Lathe turrets line up a driven tool holder by slots around its shank. Three pieces on the holder's mounting face have to fit those slots, so that the holder needs no clocking.
- Turret slot: 15 mm wide. Reach at least 5 mm into it, with as little side play as fitting allows.
- Seat in the holder: a slot 15 mm wide and 2 mm deep. Its inner end lies 30.9 mm from the shank axis and has 4 mm corner radii; it runs out at the holder's edge, at 42.5 mm.
- An M4 thread in the slot's floor, 36.5 mm from the shank axis.
- If the turret bolts slip, one piece takes about 1,500 N sideways.
- Holders are changed often, among emulsion and fine chips.
- 900 a year.

This piece sets the holder's angle by its two flanks, so those are what I make accurately. It is milled from 16MnCr5, case-hardened to 58 HRC against wear from repeated fitting, ground on the flanks and blackened.

The width is 14.98 mm, which leaves 0.02 mm in a 15 mm slot. At 8 mm high it sits 2 mm deep and stands 6 mm proud; a 0.5 mm chamfer round the top leads it into the turret.

The inner end has 4.5 mm radii, larger than the slot's 4 mm, so it does not ride on the corners. That leaves 6.5 mm of straight flank. The shallow seat is the weaker side: 1,500 N / (6.5 x 2 mm) = 115 MPa, which steel carries easily.

One M4 cap screw holds it. The counterbore is 4 mm deep, so the head ends flush and cannot touch the turret. At 11 mm long, the key keeps 1.5 mm of metal beyond the 8 mm counterbore at each end.

CAD program (build123d, mm):

```python
"""Alignment key. The origin lies on the screw's axis at the underside, 36.5 mm from the shank axis; -X points to the shank axis, +Z into the turret."""

from build123d import *

BREAK = 0.5  # chamfer of outer edges
SLIP = 0.02  # side play in the 15 mm slots
KEY_W = 15
KEY_L = 11
KEY_H = 8
KEY_R = 4.5
KEY_SCREW_SEAT = 4
M4_CLEAR = (4.5, 8)

with BuildPart() as key:
    with BuildSketch() as outline:
        Rectangle(KEY_L, KEY_W - SLIP)
        fillet(outline.vertices().group_by(Axis.X)[0], KEY_R)
    extrude(amount=KEY_H)
    chamfer(key.edges().group_by(Axis.Z)[-1], BREAK)
    with Locations((0, 0, KEY_H)):
        CounterBoreHole(M4_CLEAR[0] / 2, M4_CLEAR[1] / 2, KEY_H - KEY_SCREW_SEAT)

result = key.part
```
